- Job: stand a camera turret on its site, carry its pan unit and house its electronics.
- Datum: floor and pan axis.
- Site: four M12 anchors on a 388 mm square, tightened with a socket.
- Pan unit: enters from above with a 176 mm pilot that carries an O-ring. Its 208 mm flange rests at height 349, held by eight M6 screws on a 190 mm circle, driven from below. They lie outside that O-ring, so each is a sealing screw with its own O-ring under the head. It hangs down to height 50.
- Electronics: a 298.4 mm square tray, fixed on a 262 mm square, goes in from below.
- Earth: a cable lug on an M5 screw, inside the rear cover, at height 50 and 105 mm from the middle.
- Access: four side covers of 318 x 226 x 3 mm, centred at height 136, and a floor cover 334 mm square.
- Hoisting: four M12 eyes on a 314 mm square at height 284, up to 800 N each.
- Load: 500 N sideways at height 907.
- Outdoors, IP66, -40 to +60 °C.
- 40 a year.

The base is a sealed box, a bolted foot and a precise neck in one, so I sand cast it in A356, with one core inside and four round the box.

The foot is 432 mm square and 18 mm thick. The box above is 410 mm square, which would cover the anchors, so below the top plate its corners are notched 40 mm. Each bolt then stands 29 mm from the notch walls. The notch walls are 6 mm thick, the top plate 8 mm and the side frames 18 mm, since the frames hold the covers' threads.

A cone leads from the plate to the neck. The push gives 500 x 0.558 = 279 N m there, at most 0.73 kN on one of the eight screws, through a land 27 mm thick.

Each side cover sits flush on a ledge that holds its screws. The gasket lies in a rebate inside them, so no screw hole leads past the seal. Bosses under the eyes give the M12 threads 24 mm of depth.

The model, in build123d:

```python
"""Base."""

import math
from collections import namedtuple
from functools import cache
from build123d import *

DRAFT = 1
INNER_R = 3  # fillets inside the castings
BREAK = 0.3  # on the cut edges that a hand meets
LEAD_IN, LEAD_ANGLE = 2, 20  # the mouth of every bore that an O-ring enters, to ISO 3601-2
FLARE = LEAD_IN * math.tan(math.radians(LEAD_ANGLE))
FOAM_SET = 2
FOOT, FOOT_H, FOOT_PITCH, FOOT_HOLE = 432, 18, 388, 14  # for M12 anchor bolts
BOX, BOX_H, PLATE_EDGE, CORNER_R, CAST_R = 410, 265, 15, 18, 2
NOTCH, NOTCH_R = 40, 16
BASE_WALL, PLATE_WALL, FRAME_WALL, SILL_H = 6, 8, 18, 22
EYE_PITCH, EYE_FOOT_D, EYE_SEAT_D, EYE_SEAT = 314, 40, 32, 284
CONE_D, CONE_TOP, NECK_D, NECK_TOP, NECK_BLEND = 350, 330, 204, 349, 8
NECK_BORE, NECK_LAND, NECK_LAND_D = 176, 27, 202
EARTH_RIB_X, EARTH_RIB_W, EARTH_RIB_T, EARTH_RIB_SEAT, EARTH_SCREW_Z = 105, 20, 14, 12, 50  # behind the rear panel
PANEL_W, PANEL_H, PANEL_Z, PANEL_R, SHEET = 318, 226, 136, 4, 3
PANEL_MARGIN, PANEL_GAP = 5, 0.8
LEDGE, PANEL_LAND, REBATE_R = 9, 16, 8  # a cover lands on the ledge, and its gasket lies inside the screws
BOTTOM, BOTTOM_SEAT, BOTTOM_R = 334, 6, 12
TRAY, TRAY_SEAT, TRAY_PITCH, HATCH, HATCH_CORNER = 300, 14, 262, 294, 56
FLIP = Rot(180, 0, 0)
FRONT = Rot(90, 0, 0)
FACES = [Rot(0, 0, a) * Pos(0, -BOX / 2, PANEL_Z) * FRONT for a in (0, 90, 270, 180)]  # the rear comes last
UP, DOWN = (Align.CENTER, Align.CENTER, Align.MIN), (Align.CENTER, Align.CENTER, Align.MAX)
PITCH = {3: 0.5, 4: 0.7, 5: 0.8, 6: 1, 8: 1.25, 10: 1, 12: 1.75, 14: 1, 20: 1.5}
CLEARANCE = {3: 3.4, 4: 4.5, 5: 5.5, 6: 6.6, 8: 9}
DRILL_POINT = 140
Holes = namedtuple("Holes", "places kind d depth through sink", defaults=(False, None))


def ring(count, d, z=0, start=0, frame=Location()):
    """Places on a bolt circle."""
    return [frame * Rot(0, 0, start + 360 * k / count) * Pos(d / 2, 0, z) for k in range(count)]


def grid(xs, ys, z=0, frame=Location()):
    return [frame * Pos(x, y, z) for y in ys for x in xs]


def pair(pitch):
    return (-pitch / 2, pitch / 2)


def lifted(places, by):
    return [p * Pos(0, 0, by) for p in places]


def flipped(places):
    return [p * FLIP for p in places]


def within(frames, places):
    return [f * p for f in frames for p in places]


def through(places, screw, thickness, sink=None):
    """Clearance holes in a piece that lies on the tapped holes at places."""
    return Holes(lifted(places, thickness), "drill", CLEARANCE[screw], thickness, True, sink)


def drilled(holes):
    """Diameter and full-diameter depth of the drill that makes a set of holes."""
    if holes.kind == "tap":
        return round((holes.d - PITCH[holes.d]) * 10 + 0.01) / 10, holes.depth + 2 * PITCH[holes.d]
    return (round(holes.d - 0.2, 1), holes.depth + 1) if holes.kind == "ream" else (holes.d, holes.depth)


def make_holes(*sets):
    """Cuts sets of holes in the piece being built."""
    for holes in sets:
        d, depth = drilled(holes)
        with Locations(*holes.places):
            Cylinder(holes.d / 2, holes.depth, align=DOWN, mode=Mode.SUBTRACT)
            if holes.sink:
                Cylinder(holes.sink[0] / 2, holes.sink[1], align=DOWN, mode=Mode.SUBTRACT)
            if not holes.through:
                point = d / 2 / math.tan(math.radians(DRILL_POINT / 2))
                with Locations((0, 0, -depth)):
                    Cylinder(d / 2, depth, align=UP, mode=Mode.SUBTRACT)
                    Cone(0, d / 2, point, align=DOWN, mode=Mode.SUBTRACT)


def section(*corners, blends=()):
    """Half section of a round piece through corners (r, z) or (r, z, chamfer); blends (r, z, radius) round others."""
    with BuildSketch(Plane.XZ) as half:
        with BuildLine():
            Polyline(*[c[:2] for c in corners], close=True)
        make_face()
        for r, z, size in (c for c in corners if len(c) == 3):
            chamfer(half.vertices().sort_by_distance((r, z, 0))[0], size)
        for r, z, radius in blends:
            fillet(half.vertices().sort_by_distance((r, z, 0))[0], radius)
    return half.sketch


def rod(d, start, end, frames=(Location(),), mode=Mode.ADD):
    """A cylinder from start to end along the z axis of each frame."""
    with Locations(*lifted(frames, min(start, end))):
        Cylinder(d / 2, abs(end - start), align=UP, mode=mode)


def bored(d, mouth, floor, frames=(Location(),)):
    """A seat from mouth to floor along the z axis of each frame, with the lead-in that an O-ring needs."""
    rod(d, mouth, floor, frames, Mode.SUBTRACT)
    with Locations(*[p * (FLIP if floor > mouth else Location()) for p in lifted(frames, mouth)]):
        Cone(d / 2, d / 2 + FLARE, LEAD_IN, align=DOWN, mode=Mode.SUBTRACT)


PANEL_SEAT = -SHEET
PANEL_X, PANEL_Y = PANEL_W / 2 - PANEL_MARGIN, PANEL_H / 2 - PANEL_MARGIN
PANEL_SPOTS = grid((-PANEL_X, -PANEL_X / 3, PANEL_X / 3, PANEL_X), (-PANEL_Y, PANEL_Y)) + grid((-PANEL_X, PANEL_X), (0,))
BOTTOM_X = BOTTOM / 2 - PANEL_MARGIN
BOTTOM_SPOTS = within([Rot(0, 0, a) for a in range(0, 360, 90)], grid((-BOTTOM_X * 0.75, 0, BOTTOM_X * 0.75), (BOTTOM_X,)))
UNDERSIDE = Pos(0, 0, BOTTOM_SEAT) * FLIP
FOOT_HOLES = Holes(grid(pair(FOOT_PITCH), pair(FOOT_PITCH), 0, FLIP), "drill", FOOT_HOLE, FOOT_H, True)
EYE_TAPS = Holes(grid(pair(EYE_PITCH), pair(EYE_PITCH), EYE_SEAT), "tap", 12, 24)
PANEL_TAPS = Holes(within(FACES, lifted(PANEL_SPOTS, PANEL_SEAT)), "tap", 4, 9)
BOTTOM_TAPS = Holes(within([UNDERSIDE], BOTTOM_SPOTS), "tap", 4, 9)
TRAY_TAPS = Holes(flipped(grid(pair(TRAY_PITCH), pair(TRAY_PITCH), TRAY_SEAT)), "tap", 4, SILL_H - TRAY_SEAT, True)
NECK_SPOTS = flipped(ring(8, 190, NECK_TOP, 22.5))  # the screws come up from inside the base
NECK_HOLES = through(NECK_SPOTS, 6, NECK_LAND)
BASE_EARTH_TAP = Holes([FACES[3] * Pos(EARTH_RIB_X, EARTH_SCREW_Z - PANEL_Z, -EARTH_RIB_SEAT)], "tap", 5, EARTH_RIB_T, True)


def box_plan(inset, notch_inset):
    """The box in plan: a square whose corners are notched for the anchor bolts."""
    with BuildSketch() as plan:
        Rectangle(BOX - 2 * inset, BOX - 2 * inset)
        with GridLocations(BOX, BOX, 2, 2):
            RectangleRounded(2 * (NOTCH + notch_inset), 2 * (NOTCH + notch_inset), NOTCH_R + notch_inset, mode=Mode.SUBTRACT)
        if inset:
            fillet([v for v in plan.vertices() if max(abs(v.X), abs(v.Y)) > BOX / 2 - inset - 0.01], INNER_R + 1)
    return plan.sketch


@cache
def base_skin():
    with BuildPart() as skin:
        with BuildSketch():
            RectangleRounded(FOOT, FOOT, CORNER_R)
        extrude(amount=FOOT_H)
        fillet(skin.edges().group_by(Axis.Z)[-1], CAST_R)
        with BuildSketch(Plane.XY.offset(BOX_H - PLATE_EDGE)):
            RectangleRounded(BOX, BOX, CORNER_R)
        extrude(amount=PLATE_EDGE)
        fillet(skin.edges().group_by(Axis.Z)[-1], CAST_R)
        extrude(Plane.XY.offset(FOOT_H) * box_plan(0, 0), BOX_H - PLATE_EDGE - FOOT_H)
        fillet(skin.faces().filter_by(Plane.XY).sort_by(Axis.Z)[1].inner_wires()[0].edges(), CAST_R)
        lean = (NECK_TOP - CONE_TOP) * math.tan(math.radians(DRAFT))
        cone = section((0, BOX_H), (CONE_D / 2, BOX_H), (NECK_D / 2 + lean, CONE_TOP), (NECK_D / 2, NECK_TOP), (0, NECK_TOP),
                       blends=[(NECK_D / 2 + lean, CONE_TOP, NECK_BLEND)])
        revolve(cone, Axis.Z)
        with Locations(*lifted(EYE_TAPS.places, BOX_H - EYE_SEAT)):
            Cone(EYE_FOOT_D / 2, EYE_SEAT_D / 2, EYE_SEAT - BOX_H, align=UP)
        fillet([e for e in skin.edges().filter_by(GeomType.CIRCLE) if abs(e.center().Z - BOX_H) < 0.01 and e.is_closed], CAST_R)
    return skin.part


def hatch_plan():
    """The opening in the base's floor; its filled corners carry the tray."""
    with BuildSketch() as plan:
        Rectangle(HATCH, HATCH)
        chamfer(plan.vertices(), HATCH_CORNER)
        fillet(plan.vertices(), BOTTOM_R)
    return plan.sketch


@cache
def base_room():
    """All that is hollow in the base casting."""
    with BuildPart() as room:
        ceiling = BOX_H - PLATE_WALL
        extrude(Plane.XY.offset(SILL_H) * box_plan(FRAME_WALL, BASE_WALL), ceiling - SILL_H)
        fillet(room.edges().group_by(Axis.Z)[0] + room.edges().group_by(Axis.Z)[-1], INNER_R)
        inside = BASE_WALL / math.sin(math.atan2(CONE_TOP - BOX_H, (CONE_D - NECK_D) / 2))
        revolve(section((0, ceiling), (CONE_D / 2 - inside, ceiling), (CONE_D / 2 - inside, BOX_H), (NECK_LAND_D / 2, NECK_TOP - NECK_LAND), (0, NECK_TOP - NECK_LAND)), Axis.Z)
        rod(EYE_SEAT_D, -EYE_TAPS.depth - 10, 0, EYE_TAPS.places, Mode.SUBTRACT)  # metal under the eyes' threads
        extrude(hatch_plan(), SILL_H)
        with BuildSketch(*lifted(FACES, -FRAME_WALL)):
            RectangleRounded(PANEL_W - 2 * PANEL_LAND, PANEL_H - 2 * PANEL_LAND, REBATE_R)
        extrude(amount=FRAME_WALL)
        with BuildSketch(*BASE_EARTH_TAP.places):  # the rib for the earth screw stands on the sill
            with Locations((0, EARTH_RIB_W / 2)):
                RectangleRounded(EARTH_RIB_W, EARTH_SCREW_Z, INNER_R, align=(Align.CENTER, Align.MAX))
        extrude(amount=-EARTH_RIB_T, mode=Mode.SUBTRACT)
    return room.part


def recess(width, height, radius, gap=PANEL_GAP):
    with BuildSketch() as plan:
        RectangleRounded(width + 2 * gap, height + 2 * gap, radius + gap)
    return plan.sketch


def rebate(width, height, radius=REBATE_R, gap=0):
    """Where the gasket of a cover of that size lies."""
    return recess(width - 2 * LEDGE, height - 2 * LEDGE, radius, gap)


with BuildPart() as base:
    add(base_skin())
    add(base_room(), mode=Mode.SUBTRACT)
    bored(NECK_BORE, NECK_TOP, BOX_H)
    for face in FACES:
        extrude(face * recess(PANEL_W, PANEL_H, PANEL_R), PANEL_SEAT, mode=Mode.SUBTRACT)
        extrude(face * rebate(PANEL_W, PANEL_H), PANEL_SEAT - FOAM_SET, mode=Mode.SUBTRACT)
    extrude(recess(BOTTOM, BOTTOM, BOTTOM_R), BOTTOM_SEAT, mode=Mode.SUBTRACT)
    extrude(rebate(BOTTOM, BOTTOM, BOTTOM_R), BOTTOM_SEAT + FOAM_SET, mode=Mode.SUBTRACT)
    extrude(recess(TRAY, TRAY, BOTTOM_R, 0), TRAY_SEAT, mode=Mode.SUBTRACT)
    frames = [base.faces().filter_by(Plane(face)).sort_by_distance((face * Pos(0, -PANEL_H / 2 - 2 * PANEL_GAP)).position)[0] for face in FACES]
    chamfer([e for frame in frames for e in frame.inner_wires()[0].edges()] + list(base.faces().sort_by(Axis.Z)[0].edges()), BREAK)
    make_holes(FOOT_HOLES, EYE_TAPS, PANEL_TAPS, BOTTOM_TAPS, TRAY_TAPS, NECK_HOLES, BASE_EARTH_TAP)

result = base.part
```
